A spreader's control lever needs a guide with a scale and an end stop. Datum: the lever's pivot; y up, z inward from the side of the tow tube.

The tube, 19 mm, runs fore and aft with its axis at y 79, z -9.5. Two M6 bolts cross it at x ±15 and clamp a 2.5 mm steel bracket, whose outer face is at z 3. Your part is held between bracket and tube. On the line the bracket goes in from below with its bolts already fitted.

The lever is 18 mm wide and lies from z 11.1 to 13.6. It swings from 112 degrees (open) to 66 (shut), measured from forward, and must stop dead at 66. The hand applies up to 100 N at 118 mm radius. A movable stop clamps anywhere along the swing; at least 15 settings must be readable. They are read at the stop's pointer, which stands at 109 degrees when the stop lets the lever open fully.

Sun, frost and salt. 20,000 a year.

The part is clamped for life by the bolts and again by the stop, and polypropylene would creep there. I mould it in glass-filled nylon 6.

It is a curved hood of 92 mm radius with walls of about 3 mm, open below. A slot 4.1 mm wide in its roof guides the 2.5 mm lever, and the slot's front end is the shut stop. There the hand's 100 N becomes about 130 N.

A web some 3 mm thick lies between bracket and tube, and a shelf shaped to the tube rests on top of it, so the hood cannot tip about the bolts. The bolt slots are open below, which lets the bracket slide up with its bolts in place.

The inner face carries a raised curved bead, a track for the movable stop, and the stop can clamp across the wall. Twenty-one grooves at 2 degrees along the rim form the scale. With grooves alone, all alike, a setting would have to be counted out over marks 3.2 mm apart. So the inner face bears the figures 0, 5, 10, 15 and 20, 5 mm high, between the stop's block and the rim. 0 is just shut and 20 fully open, so a higher figure spreads more. Each figure stands just to the rear of a line that runs into its groove, where the pointer doesn't hide it when it reads that groove. Figures and lines are sunk 0.3 mm, because the pointer slides over them. One slide in the mould forms the hollow and the lever's slot.

CAD program (FreeCAD, mm):

```python
"""Quadrant."""

import FreeCAD as App
import Part
from FreeCAD import Vector
from math import asin, atan2, degrees, radians, sqrt, tan

TUBE_D = 19
BOLT_HOLE = 6.6
CONTROL_Z = 623
PLATE_T = 2.5
JOGGLE_RISE = 4
LEVER_PIVOT = (424, 544)
SHEET = 2.5
BRACKET_Z = 3
QUADRANT_BOLTS = (-15, 15)
NYLON_T = 1.6
LEVER_Z = BRACKET_Z + JOGGLE_RISE + PLATE_T + NYLON_T
HOOD_R, HOOD_IN, HOOD_W, HOOD_REAR, HOOD_FRONT, HOOD_WALL, SHELF_END = 92, 74, 26, -52, 49, 3, 32
TICKS, TICK_PITCH = 21, 2  # read at the stop's pointer: from just shut at the first to fully open at the last
STOP_ANGLE = 118
POINTER = (14.5, 90)
FIGURE_R, FIGURE_DEPTH = 84, 0.3  # the foot of the scale's figures, clear of the stop's block
DIGITS = {  # strokes (x0, x1, y0, y1) of digits 2.8 wide and 5 high
    "0": [(0, 0.6, 0, 5), (2.2, 2.8, 0, 5), (0, 2.8, 0, 0.6), (0, 2.8, 4.4, 5)],
    "1": [(2.2, 2.8, 0, 5)],
    "2": [(0, 2.8, 0, 0.6), (0, 0.6, 0, 2.8), (0, 2.8, 2.2, 2.8), (2.2, 2.8, 2.2, 5), (0, 2.8, 4.4, 5)],
    "5": [(0, 2.8, 0, 0.6), (2.2, 2.8, 0, 2.8), (0, 2.8, 2.2, 2.8), (0, 0.6, 2.2, 5), (0, 2.8, 4.4, 5)],
}
ORIGIN = Vector(0, 0, 0)
UP = Vector(0, 0, 1)
DOWN = Vector(0, 0, -1)
DRAFT = tan(radians(1))


def rect(x0, x1, y0, y1, z=0):
    """A rectangle at height z, ready to extrude."""
    return Part.makePlane(x1 - x0, y1 - y0, Vector(x0, y0, z))


def polygon(points):
    """A flat face with the given corners."""
    points = [Vector(*p) for p in points]
    return Part.Face(Part.makePolygon(points + points[:1]))


CONTROL_Y = CONTROL_Z - LEVER_PIVOT[1]
SHOULDER = 80


def hood():
    """The drafted block of the quadrant, between its inner and outer arcs."""
    inset = HOOD_W * DRAFT
    depth = 30  # reaches past the inner arc
    corner = Vector(-sqrt(HOOD_R**2 - SHOULDER**2), SHOULDER, 0)  # where the outer arc meets the shoulder

    def section(inward):
        return polygon(
            [
                corner,
                corner + inward * depth,
                corner + inward * depth + UP * HOOD_W,
                corner + inward * inset + UP * HOOD_W,
            ]
        )

    radial = section(corner * (-1 / HOOD_R))
    arc = radial.revolve(ORIGIN, DOWN, 80)
    turn = radial.revolve(corner, DOWN, degrees(asin(-corner.x / HOOD_R)))
    shoulder = section(Vector(0, -1, 0)).extrude(Vector(-10, 0, 0))
    ends = polygon(
        [
            (HOOD_REAR, 0, 0),
            (HOOD_FRONT, 0, 0),
            (HOOD_FRONT - inset, 0, HOOD_W),
            (HOOD_REAR + inset, 0, HOOD_W),
        ]
    ).extrude(Vector(0, 100, 0))
    inner = Part.makeCone(HOOD_IN, HOOD_IN + inset, HOOD_W)
    return arc.multiFuse([turn, shoulder]).removeSplitter().cut(inner).common(ends)


def hood_room():
    """The hollow of the quadrant, open below, with the lever's slot through its roof."""
    lean = 1.5
    rear, front = HOOD_REAR + HOOD_WALL, HOOD_FRONT - HOOD_WALL
    sides = polygon(
        [(rear - lean, -30, 0), (front + lean, -30, 0), (front - lean / 4, 100, 0), (rear + lean / 4, 100, 0)]
    ).extrude(Vector(0, 0, HOOD_W))
    roof = polygon(
        [(0, 0, 0), (HOOD_R, 0, 0), (HOOD_R, 0, HOOD_W - 3.05), (0, 0, HOOD_W - 1.45)]
    ).revolve(ORIGIN, UP, 360)
    slot = rect(HOOD_REAR + 8, HOOD_FRONT - HOOD_WALL - 0.1, 70, HOOD_R + 1, LEVER_Z - 0.8).extrude(
        Vector(0, 0, SHEET + 1.6)
    )

    def floor_z(y):
        return BRACKET_Z + 0.009 * (y - CONTROL_Y - 7.5)

    above_floor = polygon(
        [(-100, -100, floor_z(-100)), (-100, 100, floor_z(100)), (-100, 100, HOOD_W + 4), (-100, -100, HOOD_W + 4)]
    ).extrude(Vector(200, 0, 0))
    return (
        Part.makeCylinder(HOOD_R - HOOD_WALL, HOOD_W)
        .fuse(rect(HOOD_REAR, 0, 0, SHOULDER - HOOD_WALL).extrude(Vector(0, 0, HOOD_W)))
        .removeSplitter()
        .common(sides)
        .common(roof)
        .fuse(slot)
        .common(above_floor)
        .removeSplitter()
    )


top = CONTROL_Y + 12

# lies between the bracket and the tow arm
plate = rect(HOOD_REAR, SHELF_END, CONTROL_Y - 11, top).extrude(Vector(0, 0, BRACKET_Z + 0.2))
upright = [e for e in plate.Edges if abs(e.Vertexes[0].Z - e.Vertexes[1].Z) > 1]
plate = plate.makeFillet(2, upright)

rib_x0, rib_x1, rib_y0, rib_y1, rib_h = HOOD_REAR + 0.1, HOOD_REAR + 2.6, CONTROL_Y, top - 0.5, 9
inset = rib_h * DRAFT
rib = (
    polygon([(rib_x0, 0, 0), (rib_x1, 0, 0), (rib_x1 - inset, 0, rib_h), (rib_x0 + inset, 0, rib_h)])
    .extrude(Vector(0, 100, 0))
    .common(
        polygon(
            [(-100, rib_y0, 0), (-100, rib_y1, 0), (-100, rib_y1 - inset, rib_h), (-100, rib_y0 + inset, rib_h)]
        ).extrude(Vector(100, 0, 0))
    )
)

# a shelf that rests on the arm
shelf_x0, shelf_x1 = HOOD_REAR + 1, SHELF_END - 1
shelf_y0, shelf_y1 = CONTROL_Y + 7, top - 0.2
shelf_h, shelf_r = TUBE_D / 2, 1
inset = shelf_h * DRAFT
shelf = polygon(
    [
        (shelf_x0 + shelf_r, shelf_y0, 0),
        (shelf_x0 + shelf_r, shelf_y1, 0),
        (shelf_x0 + shelf_r, shelf_y1 - inset, -shelf_h),
        (shelf_x0 + shelf_r, shelf_y0 + inset, -shelf_h),
    ]
).extrude(Vector(shelf_x1 - shelf_x0 - 2 * shelf_r, 0, 0))
shelf_ends = []
for x, inward in ((shelf_x0, 1), (shelf_x1, -1)):
    y = shelf_y0 + shelf_r
    shelf_ends.append(
        polygon(
            [
                (x, y, 0),
                (x + inward * shelf_r, y, 0),
                (x + inward * shelf_r, y, -shelf_h),
                (x + inward * inset, y, -shelf_h),
            ]
        ).extrude(Vector(0, shelf_y1 - shelf_y0 - 2 * shelf_r, 0))
    )
for x, y, angle in (
    (shelf_x1 - shelf_r, shelf_y1 - shelf_r, 0),
    (shelf_x0 + shelf_r, shelf_y1 - shelf_r, 90),
    (shelf_x0 + shelf_r, shelf_y0 + shelf_r, 180),
    (shelf_x1 - shelf_r, shelf_y0 + shelf_r, 270),
):
    centre = Vector(x, y, -shelf_h)
    corner = Part.makeCone(shelf_r - inset, shelf_r, shelf_h, centre, UP, 90)
    shelf_ends.append(corner.rotated(centre, UP, angle))
tube = Part.makeCylinder(TUBE_D / 2, 90, Vector(HOOD_REAR - 1, CONTROL_Y, -TUBE_D / 2), Vector(1, 0, 0))
shelf = shelf.multiFuse(shelf_ends).removeSplitter().cut(tube)

quadrant = hood().fuse(plate).fuse(rib).fuse(shelf).removeSplitter().cut(hood_room())

for x in QUADRANT_BOLTS:  # open below, so that the bracket slides in with its bolts
    quadrant = quadrant.cut(
        rect(x - BOLT_HOLE / 2, x + BOLT_HOLE / 2, CONTROL_Y - 14, CONTROL_Y + BOLT_HOLE / 2, -1).extrude(
            Vector(0, 0, BRACKET_Z + 1.5)
        )
    )

bead_foot = Vector(0, 0, HOOD_W - 1)
bead = (
    Part.makeCylinder(HOOD_IN + 3, 2.5, bead_foot)
    .cut(Part.makeCylinder(HOOD_IN + 0.6, 2.5, bead_foot))
    .common(rect(HOOD_REAR + 0.6, HOOD_FRONT - 0.6, 0, HOOD_R).extrude(Vector(0, 0, HOOD_W + 2)))
)
quadrant = quadrant.fuse(bead)

tick_z = LEVER_Z + SHEET + 2
tick_h = HOOD_W - tick_z
tick = Part.makeCone(
    1.1 / 2 - tick_h * tan(radians(0.8)), 1.1 / 2, tick_h, Vector(HOOD_R - 0.1, 0, tick_z)
)
first_angle = STOP_ANGLE - degrees(atan2(*POINTER))
ticks = [tick.rotated(ORIGIN, UP, first_angle - TICK_PITCH * k) for k in range(TICKS)]

# every fifth groove has a line and a figure, from 20 at fully open to 0 at just shut; the pointer slides over them
for k in range(0, TICKS, 5):
    line = rect(-0.3, 0.3, FIGURE_R, HOOD_R, HOOD_W - FIGURE_DEPTH).extrude(UP)
    strokes = []
    for place, digit in enumerate(reversed(str(TICKS - 1 - k))):
        x = -5.3 - 3.7 * place  # to the rear of the line, beside the pointer
        for x0, x1, y0, y1 in DIGITS[digit]:
            strokes.append(
                rect(x + x0, x + x1, FIGURE_R + y0, FIGURE_R + y1, HOOD_W - FIGURE_DEPTH).extrude(UP)
            )
    figure = line.multiFuse(strokes).removeSplitter()
    groove_angle = first_angle - TICK_PITCH * k
    quadrant = quadrant.cut(figure.rotated(ORIGIN, UP, groove_angle - 90))

result = quadrant.cut(ticks).removeSplitter()
Part.show(result)
```
